A pump's controller has to know one angle of its camshaft in every turn, at up to 127 rpm, from something on the shaft's end that interrupts a light barrier. The shaft is 15 mm across, with an M4 thread in its middle for a screw with an 8 mm head, and a 2 mm pin 5.3 mm off the axis, standing 2 mm out, that marks the angle. The barrier's fork is open from 20 to 29 mm from the axis, and its 5 mm gap runs from 2 mm inside the shaft's end face to 3 mm outside it. There is no load beyond its own weight, some grease may be about, and 600 pumps are built yearly.

With no load to carry, a flat blank is enough: 1 mm stainless 304, laser-cut, needing no bend and no coating. Lying on the shaft's end it runs in the middle of the gap, with 2 mm free on both sides. A disc 24 mm across takes the screw's clamping and stays 8 mm short of the fork. One arm, 8 mm wide, reaches out to 27 mm, so it covers 7 of the fork's 9 mm and still clears its bottom by 2. The 4.1 mm hole takes the screw, and a 2.2 mm hole the pin, in line with the arm. The pin sets the angle, so the flag cannot be fitted wrongly timed or slip if the screw loosens a little.

CAD program (CadQuery, mm):

```python
"""Home flag."""

import cadquery as cq

SPRING_PIN = (2, 10)
FLAG_R = 27
FLAG_T = 1
FLAG_PIN_R = 5.3

arm = (
    cq.Workplane("XY")
    .box(FLAG_R, 8, FLAG_T, centered=(False, True, False))
    .edges("|Z")
    .fillet(1)
)

flag = (
    cq.Workplane("XY")
    .circle(12)
    .extrude(FLAG_T)
    .union(arm)
    .faces(">Z")
    .workplane(origin=(0, 0, 0))
    .hole(4.1)
    .pushPoints([(FLAG_PIN_R, 0)])
    .hole(SPRING_PIN[0] + 2 * 0.1)
)

result = flag
```
